- Joins a small camera to the servo that turns it, 55° each way.
- Datum: the vertical pan axis, at the underside of the servo horn's arms; x left, y to the rear, z up, in mm.
- Horn: two arms along x, 34 long overall and 4.6 wide; hub 7 across, reaching down to z = −2.2; M1.6 screws from above at x = ±8.8.
- Camera: about 20 g. Its back is the plane y = 9.7, with two lugs whose 2.9 mm holes are at x = ±18.5, z = 4. The case hangs down to z = 7 in front of that plane.
- The servo's fixed collar ends at z = −2.7.
- Stall torque 0.15 N m.
- Whoever fits the horn must see which way is ahead.
- 4,000 a year.

Only 2.7 mm lies between horn and collar, too little for a plate with nuts beneath it. A 1.5 mm sheet of 5052 aluminium fits with 1.2 mm to spare. The horn lies on top, its hub goes through a 7.4 mm hole, and its two screws bite into tapped M1.6 holes. At stall they carry 0.15 / 0.0176 = 8.5 N each.

Two ears, 8 mm wide, fold up behind the camera's back plane. Both are bent in one stroke, so they stay in line and the camera sits square. Their 2.9 mm holes end 1 mm above the bend, so they are drilled after folding.

The plate is 45 mm wide, which puts the ears centrally behind the lugs. Its front corners have a 5 mm radius and the ears' tops 2.5 mm, since the part turns among fingers and leads. A small notch in the front edge marks straight ahead.

CAD program (CadQuery, mm):

```python
"""Pan bracket. Its origin is on the pan axis at the plate's underside, 1.5 mm below the brief's datum."""

import math

import cadquery as cq

SIDES = (1, -1)
SHEET = 1.5
BEND_R = 1.5
SETBACK = SHEET + BEND_R
CLEAR_M25 = 2.9
BOX_TOP = 74
SPACER_LENGTH = 5
PAN_Y = -59.7
SERVO_EAR_T = 2.5
SPLINE_TOP = 13.8
SERVO_Z = BOX_TOP - SHEET - SPACER_LENGTH - SERVO_EAR_T
HORN_T = 1.5
HORN_HUB_D = 7
HORN_SCREW_X = 8.8
HORN_TOP = SERVO_Z + SPLINE_TOP + 1.2
BRACKET_TOP = HORN_TOP - HORN_T
BRACKET_HALF, BRACKET_FRONT, BRACKET_R, EAR_WIDTH, EAR_TOP = 22.5, -7.8, 5, 8, 87
CAMERA_BACK, CAMERA_Z = -50, 101
LUG_AT = (18.5, -18.5)

BRACKET_BACK = CAMERA_BACK + SHEET - PAN_Y
BRACKET_Z = BRACKET_TOP - SHEET
EAR_HOLE_Z = CAMERA_Z + LUG_AT[1] - BRACKET_Z


def bracket_plate():
    depth = BRACKET_BACK - SETBACK - BRACKET_FRONT
    return (
        cq.Workplane("XY", origin=(0, BRACKET_FRONT + depth / 2, 0))
        .rect(2 * BRACKET_HALF, depth)
        .extrude(SHEET)
        .edges("|Z and <Y")
        .fillet(BRACKET_R)
        .faces(">Z")
        .workplane(origin=(0, 0, SHEET))
        .hole(HORN_HUB_D + 0.4)
        .pushPoints([(0, BRACKET_FRONT)])
        .hole(1.6)  # marks straight ahead
        .pushPoints([(s * HORN_SCREW_X, 0) for s in SIDES])
        .hole(1.6)  # tapped M1.6: four threads, which outlast the screw's shank
    )


def bracket_ear():
    """The ear on the +X side, with its bend."""
    bend_y = BRACKET_BACK - SETBACK
    top = EAR_TOP - BRACKET_Z
    c = math.sqrt(0.5)
    return (
        cq.Workplane("YZ", origin=(BRACKET_HALF - EAR_WIDTH, 0, 0))
        .moveTo(bend_y, 0)
        .threePointArc((bend_y + SETBACK * c, SETBACK - SETBACK * c), (BRACKET_BACK, SETBACK))
        .lineTo(BRACKET_BACK, top)
        .lineTo(BRACKET_BACK - SHEET, top)
        .lineTo(BRACKET_BACK - SHEET, SETBACK)
        .threePointArc((bend_y + BEND_R * c, SETBACK - BEND_R * c), (bend_y, SHEET))
        .close()
        .extrude(EAR_WIDTH)
        .edges("|Y and >Z")
        .fillet(2.5)
        .faces(">Y")
        .workplane(origin=(LUG_AT[0], BRACKET_BACK, EAR_HOLE_Z))
        .hole(CLEAR_M25, SHEET)
    )


ear = bracket_ear()
result = bracket_plate().union(ear).union(ear.mirror("YZ"))
```
